The chest shell of a small desk robot hides an inner frame and lets camera and microphone through. Heights are from the base's top, y = 0 is the shoulder line and the chest faces -y. It meets a back shell at y = 0, whose outline is 68 mm wide, runs from 1 to 69 mm high with 16 mm corners, and has a 1.8 mm wall. The frame offers screw faces at x = ±30.5, y = -4.5, z = 27 mm, and its 43 mm round foot rises through the bottom. Servo collars of 11.6 mm face sideways at z = 53 mm, with 5.6 mm gear covers at y = -6.6 mm reaching x = ±32 mm. The arms on these servos swing past 0.8 mm outside the shell's sides, and cover the screws when they hang down. A 14 x 13 mm neck leaves at the top centre. The camera's 7 mm barrel ends at y = -27.8, z = 46 mm; the microphone's face is at y = -24.3, z = 25 mm. The frame takes the knocks; the shell sees only handling, indoors. 25 a year.

As a cover with no structural load, the shell can be a 1.8 mm PLA wall. It is printed chest down in 0.15 mm layers, with supports under the 12.5 mm rounding of the chest's edge.

The chest's face is at y = -28.5 mm, so the camera ends 0.7 mm inside its 8 mm hole. A tube with a 1.5 mm bore leads from a pinhole to 0.5 mm from the microphone, so sound reaches it directly instead of through the hollow body.

A 1.2 mm lip enters the back shell by 2.5 mm with 0.3 mm a side. It is cut away at foot, neck, screws and servos, and its root slopes into the wall so that it prints without a sharp overhang.

At the two screws the wall thickens to 3.5 mm. The heads sink 1.9 mm, out of the way of anything that moves past the side. The holes are 2.6 mm for a 2 mm screw, which allows for print error.

The model, in FreeCAD:

```python
"""Torso front."""

import math

import FreeCAD as App
import Part
from FreeCAD import Vector

SIDES = (1, -1)  # the robot's left is +x, its chest looks to -y
X, Y, Z = Vector(1, 0, 0), Vector(0, 1, 0), Vector(0, 0, 1)
WALL = 1.8  # four beads
RIB = 1.2  # the lip, and the wall of the sound tube
RUN_PLAY = 0.5  # a side, where printed faces pass each other
PLAY = 0.3  # a side, between printed faces at rest
LEAD_IN = 0.4
CLEAR_D = 2.3
WIDE_D = 2.6
SINK_D = 4.4
SINK = 1.9
BOSS_D = 6
SERVO_W = 12.2
EAR_T = 2.5
COLLAR_D, COLLAR_TOP, GEAR_COVER_D, GEAR_COVER_X = 11.6, 10.8, 5.6, -6.6
HORN_T = 1.5
HORN_TOP = 15
BASE_TOP = 24
LIP_H = 2.5
TABLE_D = 43
RING_T = 2
RING_FLOAT = 0.4
RING_ROOF = 1.6
RING_Z = BASE_TOP - RING_ROOF - RING_FLOAT - RING_T
KEEPER_RELIEF = 0.4
TORSO_W, TORSO_D, TORSO_H, TORSO_GAP = 68, 57, 68, 1
TORSO_R, TORSO_EDGE = 16, 12.5  # the four long corners; the edges of chest and back
TORSO_MID, TORSO_TOP = TORSO_GAP + TORSO_H / 2, TORSO_GAP + TORSO_H
SHOULDER_Z = 53
CAMERA_Z = 46
MIC_Z = 25
CAMERA_HOLE, MIC_HOLE = 8, 1.5
SHELL_SCREW_Y, SHELL_SCREW_Z, SHELL_PAD = 4.5, 27, 3.5  # behind the arms
WAIST_SERVO_Z = RING_Z - KEEPER_RELIEF - BASE_TOP - HORN_T + HORN_TOP
TABLE_TOP = WAIST_SERVO_Z - EAR_T
UPRIGHT_X = 21.2
NECK_W = 14
NECK_D = 13
BOARD_T = 1.6
MAIN_Y = -13.5
MODULE_STACK = 8.1
MIC_H = 1.1


def about(middle, size):
    return middle - size / 2, middle + size / 2


def slab(xs, ys, zs):
    """A block between two values on each axis."""
    spans = (xs, ys, zs)
    return Part.makeBox(*[abs(b - a) for a, b in spans], Vector(*[min(span) for span in spans]))


def rod(at, way, d, length):
    return Part.makeCylinder(d / 2, length, at, way)


def bore(at, way, d, depth, lead=LEAD_IN):
    """A hole with a lead-in at its mouth."""
    return rod(at, way, d, depth).fuse(Part.makeCone(d / 2 + lead, d / 2, lead, at, way))


def counterbore(seat, way, depth, d=CLEAR_D):
    """Room for a screw's head behind its seat, and for its shank beyond."""
    return rod(seat, way, d, depth).fuse(rod(seat, way * -1, SINK_D, 3 * SINK))


def torso_outline(inset, y):
    """The torso's rounded rectangle at y, drawn in by inset."""
    r = TORSO_R - inset
    corners = []
    for x, z, start in ((1, 1, 0), (-1, 1, 90), (-1, -1, 180), (1, -1, 270)):
        middle = Vector(x * (TORSO_W / 2 - TORSO_R), y, TORSO_MID + z * (TORSO_H / 2 - TORSO_R))
        angles = [math.radians(start + turn) for turn in (0, 45, 90)]
        corners.append([middle + Vector(r * math.cos(a), 0, r * math.sin(a)) for a in angles])
    edges = []
    for corner, following in zip(corners, corners[1:] + corners[:1]):
        edges.append(Part.Arc(*corner).toShape())
        edges.append(Part.makeLine(corner[2], following[0]))
    return Part.Wire(edges)


def torso_block(inset, start, end):
    """The torso's outline, extruded from one y to another."""
    return Part.Face(torso_outline(inset, start)).extrude(Vector(0, end - start, 0))


def torso_skin(inset=0):
    depth = TORSO_D / 2 - inset
    skin = torso_block(inset, -depth, depth)
    edges = [e for e in skin.Edges if abs(abs(e.CenterOfMass.y) - depth) < 1e-3]
    return skin.makeFillet(TORSO_EDGE - inset, edges)


def torso_half(way):
    """The shell toward way * y, with its two screw pads."""
    half = torso_skin().cut(torso_skin(WALL))
    half = half.common(slab(about(0, TORSO_W), (0, way * TORSO_D), about(TORSO_MID, TORSO_H)))
    pad, edge = TORSO_W / 2 - SHELL_PAD, SHELL_SCREW_Y + BOSS_D / 2 + 1
    low, high = about(SHELL_SCREW_Z, BOSS_D + 2)
    for side in SIDES:
        points = [Vector(side * x, way * y, low) for x, y in ((pad + LEAD_IN, 0), (TORSO_W / 2 - RIB, 0), (TORSO_W / 2 - RIB, edge + 3),
                                                              (pad, edge), (pad, LEAD_IN))]
        profile = Part.Face(Part.makePolygon(points + points[:1]))
        half = half.fuse(profile.extrude(Vector(0, 0, high - low))).removeSplitter()
        seat = Vector(side * (TORSO_W / 2 - SINK), way * SHELL_SCREW_Y, SHELL_SCREW_Z)
        half = half.cut(counterbore(seat, X * -side, SHELL_PAD, WIDE_D))
    # openings for the servos' collars and the frame's foot
    half = half.cut(rod(Vector(-TORSO_W / 2, 0, SHOULDER_Z), X, COLLAR_D + 2 * RUN_PLAY, TORSO_W))
    half = half.cut(rod(Vector(0, 0, 0), Z, TABLE_D + 2 * PLAY, TABLE_TOP))
    return half.removeSplitter()


half, face = torso_half(-1), -TORSO_D / 2

# enters the rear shell
lip = torso_block(WALL + PLAY, 0, LIP_H)
lip = lip.makeChamfer(LEAD_IN, [e for e in lip.Edges if abs(e.CenterOfMass.y - LIP_H) < 1e-3])
lip = lip.fuse(torso_block(WALL - PLAY, 0, -2 * LIP_H))
inner = WALL + PLAY + RIB
lip = lip.cut(torso_block(inner, LIP_H, -LIP_H))
flare = LIP_H * math.tan(math.radians(35))
lip = lip.cut(Part.makeLoft([torso_outline(inner, -LIP_H), torso_outline(inner - flare, -2 * LIP_H)], True, True))
for width, height, z in ((TABLE_D + 4, 2 * TORSO_H, TORSO_MID), (TORSO_W, BOSS_D + 4, SHELL_SCREW_Z), (TORSO_W, SERVO_W + 4, SHOULDER_Z)):
    lip = lip.cut(slab(about(0, width), about(0, TORSO_D), about(z, height)))

front = half.fuse(lip).removeSplitter()
front = front.cut(slab(about(0, NECK_W + 2 * PLAY), (-NECK_D / 2 - PLAY, 0), about(TORSO_TOP, 4 * WALL)))
reach = UPRIGHT_X + COLLAR_TOP + RUN_PLAY  # room for the shoulder servos' gear covers
front = front.cut(rod(Vector(-reach, GEAR_COVER_X, SHOULDER_Z), X, GEAR_COVER_D + 2 * RUN_PLAY, 2 * reach))
front = front.cut(bore(Vector(0, face + WALL, CAMERA_Z), Y * -1, CAMERA_HOLE, WALL))
# sound duct from the pinhole to the microphone
mic = MAIN_Y - BOARD_T - MODULE_STACK - MIC_H - RUN_PLAY
front = front.fuse(rod(Vector(0, face, MIC_Z), Y, MIC_HOLE + 2 * RIB, mic - face)).removeSplitter()
front = front.cut(rod(Vector(0, face, MIC_Z), Y, MIC_HOLE, mic - face))

result = front.removeSplitter()
Part.show(result)
```
